This is the round shell that encloses the electronics of a meal delivery robot, under its lowest tray. Datum: the tops of four M5-tapped pillars, 125 mm by 125 mm from the centre. The shell must hide the edge of a 472 mm plate whose underside is 92 mm down, and stay within the 498 mm base. It is lowered over two uprights, together 90 mm wide, that stand 188 to 228 mm ahead of the centre. A column cover 244 mm wide hangs in front of them, with its inner face 252 mm from the centre. A 426 mm lid lies on top; its ribs end 8 mm above the datum, and it passes up to 100 N down over any pillar. With the lid off, a computer and a circuit board, 108 mm to either side, must be within reach. Spilled drinks must stay out. 1,000 a year.

An ABS moulding gives the round wall, the shoulder and the rims in one piece. The wall is 3 mm. The shell is 486 mm across, ends 3 mm below the plate's underside and clears the plate's edge by almost 4 mm.

The top lies directly on the pillars, so the lid's load only squeezes the wall there. Two crossing spokes, 36 mm wide, run over the pillars and leave three large openings, at the sides and the rear, for reaching the electronics.

Round each opening stands a rim that holds back spilled liquid. It is 4.5 mm high, which leaves 0.5 mm under the lid's ribs.

The way for the uprights is 96 mm wide, 3 mm more than they need on each side. It runs out through the shoulder in front, behind the column. There the shoulder begins near the lower edge and slopes back, so that the column cover has room.

A groove 1 mm wide and 0.7 mm deep, 200 mm ahead of the centre, looks like a joint. It stops on the flat top behind the column cover, 10 mm short of the rim on each side of the uprights' way. If it ran on, it would pass under the rim: spilled liquid would get in through two tunnels, and a mould that opens straight up and down couldn't form them. So the top stays whole under the rim, and the groove is open upward all the way.

The outer wall leans about 1.5 degrees for release.

CAD program (CadQuery, mm):

```python
"""Drum. z = 0 is the floor and -y the front; the pillars' tops lie at z = 349."""

import math
import cadquery as cq

WALL = 3
COVE = WALL / 2
ROOT = 0.8
CLEAR = {2: 2.4, 3: 3.4, 4: 4.5, 5: 5.5, 6: 6.6, 8: 9}  # clearance holes by thread
DRIP_RIM, DRIP_WALL = 4.5, 2  # keeps spills out of the openings
DRUM_Z, DRUM_TOP, DRUM_R, DRUM_LEAN = 254, 352, 243, 0.026
DRUM_CREASE = (260, 260, 264, 284, 305, 318, 322, 322, 323, 325, 328, 330)
DRUM_CROWN = (216, 216, 216, 217, 220, 224, 226)
DRUM_SEAM_Y, DRUM_SEAM_END = -200, 60  # the seam ends on the flat top, 10 short of the rim beside the spine's way
SERVICE_R, SPOKE_W, SPINE_PLAY = 193, 36, 1  # windows under the lid, and the way for the spine
PILLAR_XY = 125
COLUMN_R = 255
LIDAR_D = 76
UPRIGHT_X = 35
UPRIGHT_W = 20
UPRIGHT_BACK = -188
SIDES = (-1, 1)


def corners(x, y):
    return [(i * x, j * y) for i in SIDES for j in SIDES]


def coved(room, radius):
    """The room in a shell, with the corner round its ceiling rounded."""
    return cq.Workplane(obj=room).faces(">Z").edges().fillet(radius)


def closed_curve(points):
    edge = cq.Edge.makeSpline([cq.Vector(*p) for p in points], periodic=True, parameters=list(range(len(points) + 1)))
    return cq.Wire.assembleEdges([edge])


def skinned(*bands):
    """A solid with flat ends, from bands of closed curves; each band is one smooth face, and bands meet in creases."""
    # the tallest face of a loft is its side
    sides = [max(cq.Solid.makeLoft(band).Faces(), key=lambda f: f.BoundingBox().zlen) for band in bands]
    ends = [cq.Face.makeFromWires(bands[0][0]), cq.Face.makeFromWires(bands[-1][-1])]
    return cq.Solid.makeSolid(cq.Shell.makeShell([ends[0], *sides, ends[1]])).fix()


def round_table(values):
    """A table's value at each 10 degrees all round, from the back: (angle from the front, value)."""
    return [(math.radians(180 + 10 * step), values[min(abs(step - 18), len(values) - 1)]) for step in range(36)]


def round_shell(bottom, top, radius, lean, creases, crowns, bulge, inset):
    """A leaning wall up to a crease that rises and falls, a crowned shoulder and a flat top. Inset, it runs past the open bottom."""
    rings = []
    for (turn, crease), (_, crown) in zip(round_table(creases), round_table(crowns)):
        knee, edge = cq.Vector(radius - lean * (crease - bottom), crease), cq.Vector(crown, top)
        along = (edge - knee).normalized()
        out, wall_out, up = cq.Vector(along.y, -along.x), cq.Vector(1, lean), cq.Vector(0, 1)
        middle = (knee + edge) * 0.5 + out * (bulge * (edge - knee).Length)
        drop = 2 * bool(inset)
        profile = [
            cq.Vector(radius + lean * drop - inset, bottom - drop),
            knee - (wall_out + out) * (inset / (1 + wall_out.dot(out))),
            middle - out * inset,
            edge - (up + out) * (inset / (1 + out.y)),
        ]
        rings.append([(p.x * math.sin(turn), -p.x * math.cos(turn), p.y) for p in profile])
    foot, knee, middle, edge = (closed_curve(list(ring)) for ring in zip(*rings))
    return skinned([foot, knee], [knee, middle, edge])


def prism(wires, height, taper=0):
    """Closed outlines on z = 0, extruded."""
    return cq.Workplane().newObject(wires).toPending().extrude(height, taper=taper)


def drip_rim(opening):
    """A drafted rim that stands on z = 0 round an opening."""
    outside = prism(opening.offset2D(DRIP_WALL), DRIP_RIM, taper=1)
    return outside.cut(prism([opening], DRIP_RIM, taper=-1))


def rim_feet(shell, top):
    """The edges along which drip rims stand on a shell's top."""
    level = [face for face in shell.faces("+Z").vals() if abs(face.Center().z - top) < 0.01]
    face = max(level, key=lambda f: f.Area())
    return [edge for wire in face.innerWires() if wire.Length() > math.pi * LIDAR_D for edge in wire.Edges()]


def sprue_seat(inset=0):
    """A hollow mound on z = 0, on which the sprue is cut off level with the drip rims"""
    return cq.Workplane(
        obj=cq.Solid.makeCone(16 - inset / 2, 10 - inset / 2, DRIP_RIM, pnt=cq.Vector(0, 0, -inset))
    )


def drum_body(inset=0):
    return round_shell(DRUM_Z, DRUM_TOP, DRUM_R, DRUM_LEAN, DRUM_CREASE, DRUM_CROWN, 0.02, inset)


def spine_way():
    """It runs out through the drum's shoulder, behind the column, and leaves a square sill there."""
    width, depth = 2 * (UPRIGHT_X + SPINE_PLAY + 2) + UPRIGHT_W, COLUMN_R + UPRIGHT_BACK
    way = cq.Workplane().center(0, UPRIGHT_BACK + SPINE_PLAY - depth / 2).rect(width, depth).val()
    return way.fillet2D(2, way.Vertices())


def spine_shaft():
    return prism([spine_way()], -(DRUM_TOP - DRUM_Z - 10), taper=0.55).translate((0, 0, DRUM_TOP))


def service_windows():
    """For service, at the sides and the rear between four spokes."""
    near = SPOKE_W / 2
    far = math.sqrt(SERVICE_R**2 - near**2)
    middle = SERVICE_R * math.sqrt(0.5)
    window = (
        cq.Workplane()
        .moveTo(near, near)
        .lineTo(far, near)
        .threePointArc((middle, middle), (near, far))
        .close()
        .val()
    )
    window = window.fillet2D(12, window.Vertices())
    return [window.rotate(cq.Vector(0, 0, 0), cq.Vector(0, 0, 1), angle) for angle in (-45, 45, 135)]


def make_drum():
    # the joint of the front segment is a groove, which must not run under the spine's rim
    seam_plane = cq.Workplane(origin=(0, DRUM_SEAM_Y, DRUM_Z - 1))
    seam = (
        seam_plane.box(2 * DRUM_R, 1, DRUM_TOP - DRUM_Z + 1, centered=(True, True, False))
        .cut(seam_plane.box(2 * DRUM_SEAM_END, 2, DRUM_TOP - DRUM_Z + 2, centered=(True, True, False)))
        .cut(cq.Workplane(obj=drum_body(0.7)))
    )

    windows = service_windows()

    rim_end = cq.Plane(origin=(0, DRUM_SEAM_Y - 8, 0), xDir=(1, 0, 0), normal=(0, 1, -0.2))
    spine_rim = drip_rim(spine_way()).cut(cq.Workplane(rim_end).rect(200, 200).extrude(-100))

    drum = (
        cq.Workplane(obj=drum_body())
        .cut(coved(drum_body(WALL), COVE))
        .cut(prism(windows, -WALL - 1).translate((0, 0, DRUM_TOP)))
        .cut(
            cq.Workplane(origin=(0, 0, DRUM_TOP))
            .pushPoints(corners(PILLAR_XY, PILLAR_XY))
            .circle(CLEAR[5] / 2)
            .extrude(-WALL - 1)
        )
        .cut(spine_shaft())
    )
    for raised in [spine_rim, sprue_seat(), *[drip_rim(window) for window in windows]]:
        drum = drum.union(raised.translate((0, 0, DRUM_TOP)))
    drum = drum.cut(sprue_seat(WALL).translate((0, 0, DRUM_TOP)))
    drum = drum.newObject(rim_feet(drum, DRUM_TOP)).fillet(ROOT)
    return drum.cut(seam)


result = make_drum()
```
